- Job: body of a two-stage planetary gearbox and the fixed ring gear of both stages. Datum: its front end, z = 0.
- Planets, module 0.7, 20 degrees: three of 24 teeth on a 16.8 mm radius, z = 10.8 to 20.8; three of 18 teeth on 18.9 mm, z = 29 to 35.
- Front neighbour: aluminium spigot 52.55 mm, 10 mm long, the last 3 mm at 52.47. Two 3 mm dowels stand half out of it on a 26.25 mm radius, up to z = 8.5.
- Rear neighbour: motor adapter, its face at z = 46.5, with a 52.47 mm spigot 10.8 mm long that may be tapped 6 mm deep. It passes on 6.1 N m and must come off for repair.
- Tooth load: 694 N a mesh at peak; 64 N m in all.
- Grease inside, dust and splashes outside; nothing beyond a 66 mm square.
- Yearly need: 2,000.

Both planet sets reach the same pitch circle, 2 × (16.8 + 8.4) = 50.4 mm, so one ring of 72 teeth serves them and one broach cuts it. The seats are 52.5 mm, over the 52.15 mm root circle, and let the broach run through. Tips stop at 49.3 mm, 0.33 mm clear of the small planets' roots.

I turn it from tempered 42CrMo4 tube, 60 mm outside. The flanks need a harder skin, and a quench would distort a wall under 4 mm, so it is nitrided after broaching and the seats are ground after that.

Two 3.03 mm half-round grooves take the dowels. At the rear, four countersunk holes for M4 keep the heads within a 60 mm square; each screw carries about 60 N. The O-ring's groove, 54.1 mm across, lies ahead of them so that no hole passes the seal. This leaves 0.85 mm between groove and holes, one of the housing's thinnest spots.

The part in FreeCAD (millimetres):

```python
"""Ring housing."""

import math
import FreeCAD as App
import Part
from FreeCAD import Vector

BODY_D = 60
EDGE = 0.2  # on the diameter: the gaps' outline starts so far inside the tips, to cut them cleanly
LEAD = 0.5  # lead-in of bores and spigots
SMALL_LEAD = 0.3
SLIP = 0.03
REAM_STOCK, REAM_AIR = 0.2, 0.7  # a blind reamed hole is drilled so much smaller and deeper
MODULE, PRESSURE_ANGLE = 0.7, 20
RING_TEETH = 72
THINNING = 0.013  # off every finished tooth; with the play of the planets' needle bearings the gearbox's output has 0.15 degrees of backlash
RING_TIP_D = 49.3  # tips shortened to clear the roots of the small planets
RING_ROOT_D = MODULE * (RING_TEETH + 2.5)
SEAT_D = 52.5  # both ends of the housing, H6
FLANGE_SPIGOT_L = 10
DOWELS = 2
DOWEL_D = 3
DOWEL_OUT, DOWEL_AIR = 8.5, 0.3  # they find their grooves after the nose is in and before the spigot grips
HOUSING_L = 46.5
SEAT_AIR = 0.3  # between a spigot's end and the teeth
SCREWS, SCREW_FROM_END = 4, 5.5
SCREW_CLEAR_D, SCREW_SINK_D = 4.5, 9.4
O_RING_CORD, O_RING_SQUEEZE = 1, 0.2  # it lies in the housing, ahead of the screws, so that no hole passes it
O_GROOVE_D, O_GROOVE_W, O_GROOVE_LAND = SEAT_D + 2 * (O_RING_CORD - O_RING_SQUEEZE), 1.3, 1.2
ADAPTER_SPIGOT_L = 10.8
TEETH_FROM, TEETH_TO = FLANGE_SPIGOT_L + SEAT_AIR, HOUSING_L - ADAPTER_SPIGOT_L - SEAT_AIR
HOUSING_O_GROOVE = TEETH_TO + O_GROOVE_LAND
ORIGIN, Z_AXIS = Vector(0, 0, 0), Vector(0, 0, 1)


def polar(radius, angle):
    return radius * math.cos(math.radians(angle)), radius * math.sin(math.radians(angle))


def half_section(*corners):
    """The face of a turned piece, from corners given as (diameter, z)."""
    points = [Vector(d / 2, 0, z) for d, z in corners]
    return Part.Face(Part.makePolygon(points + points[:1]))


def drilled(d, depth):
    """Half section of a blind hole down from z = 0, with the drill's point."""
    return [(0, 0), (d, 0), (d, -depth), (0, -depth - d / 2 / math.tan(math.radians(70)))]


def reamed(d, depth):
    """Half section of a blind reamed hole down from z = 0."""
    return [(0, 0), (d, 0), (d, -depth), (d - REAM_STOCK, -depth), *drilled(d - REAM_STOCK, depth + REAM_AIR)[2:]]


def led_in(corners):
    """Such a half section, with a chamfer at its mouth."""
    d = corners[1][0]
    return [(0, 0), (d + 2 * SMALL_LEAD, 0), (d, -SMALL_LEAD), *corners[2:]]


def countersunk(d, sink_d, depth, above=1):
    """Half section of a hole down from z = 0, with a 90 degree countersink that runs on above it."""
    return [(0, above), (sink_d + 2 * above, above), (d, -(sink_d - d) / 2), (d, -depth), (0, -depth)]


def bore_tool(corners):
    """The room of such a hole."""
    return half_section(*corners).revolve(ORIGIN, Z_AXIS, 360)


def flank(teeth, inner_d, outer_d, thinning, points=5):
    """Radius and half angle of an involute tooth, from inner_d to outer_d."""
    pitch_r, alpha = MODULE * teeth / 2, math.radians(PRESSURE_ANGLE)
    base_r = pitch_r * math.cos(alpha)
    at_base = (math.pi * MODULE / 2 - thinning) / (2 * pitch_r) + math.tan(alpha) - alpha
    first, last = (math.sqrt(max((d / 2 / base_r) ** 2 - 1, 0)) for d in (inner_d, outer_d))
    rolls = [math.sqrt(first**2 + (last**2 - first**2) * (k / (points - 1)) ** 1.5) for k in range(points)]
    return [(base_r * math.hypot(1, t), math.degrees(at_base - t + math.atan(t))) for t in rolls]


def toothed(teeth, side, root_d, first=0):
    """The face of a wheel whose teeth have that flank, the first centred at that angle."""
    pitch = 360 / teeth
    rising, falling = [(r, -a) for r, a in side], side[::-1]
    tooth = [*rising, (side[-1][0], 0), *falling, (root_d / 2, pitch / 2)]
    points = [Vector(*polar(r, first + pitch * k + a), 0) for k in range(teeth) for r, a in tooth]
    arcs = [Part.Arc(*three).toShape() for three in zip(points[::2], points[1::2], points[2::2] + points[:1])]
    return Part.Face(Part.Wire(arcs))


RING_BROACH = (RING_TEETH, RING_TIP_D - EDGE, RING_ROOT_D, -THINNING)
RING_FIRST_GAP = 180 / RING_TEETH

gaps = toothed(RING_TEETH, flank(*RING_BROACH), RING_BROACH[1], RING_FIRST_GAP)
housing = half_section(
    (SEAT_D + 2 * SMALL_LEAD, 0), (BODY_D, 0),
    (BODY_D, HOUSING_L - SMALL_LEAD), (BODY_D - 2 * SMALL_LEAD, HOUSING_L),
    (SEAT_D + 2 * LEAD, HOUSING_L), (SEAT_D, HOUSING_L - LEAD),
    (SEAT_D, HOUSING_O_GROOVE + O_GROOVE_W), (O_GROOVE_D, HOUSING_O_GROOVE + O_GROOVE_W),
    (O_GROOVE_D, HOUSING_O_GROOVE), (SEAT_D, HOUSING_O_GROOVE), (SEAT_D, TEETH_TO),
    (RING_TIP_D + 2 * LEAD, TEETH_TO), (RING_TIP_D, TEETH_TO - LEAD),
    (RING_TIP_D, TEETH_FROM + LEAD), (RING_TIP_D + 2 * LEAD, TEETH_FROM),
    (SEAT_D, TEETH_FROM), (SEAT_D, SMALL_LEAD)).revolve(ORIGIN, Z_AXIS, 360)
housing.rotate(ORIGIN, Z_AXIS, RING_FIRST_GAP)  # the seam falls in a gap and in a dowel's groove, and splits no face
housing = housing.cut(gaps.extrude(Vector(0, 0, HOUSING_L)))

screw_hole = bore_tool(countersunk(SCREW_CLEAR_D, SCREW_SINK_D, (BODY_D - RING_TIP_D) / 2))
screw_hole.Placement = App.Placement(
    Vector(BODY_D / 2, 0, HOUSING_L - SCREW_FROM_END), App.Rotation(Vector(0, 1, 0), 90))
dowel_groove = bore_tool(led_in(reamed(DOWEL_D + SLIP, DOWEL_OUT + DOWEL_AIR)))
dowel_groove.Placement = App.Placement(Vector(SEAT_D / 2, 0, 0), App.Rotation(Vector(0, 1, 0), 180))
for hole, count in ((screw_hole, SCREWS), (dowel_groove, DOWELS)):
    for k in range(count):
        housing = housing.cut(hole.rotated(ORIGIN, Z_AXIS, 360 / count * k))

result = housing
Part.show(result)
```
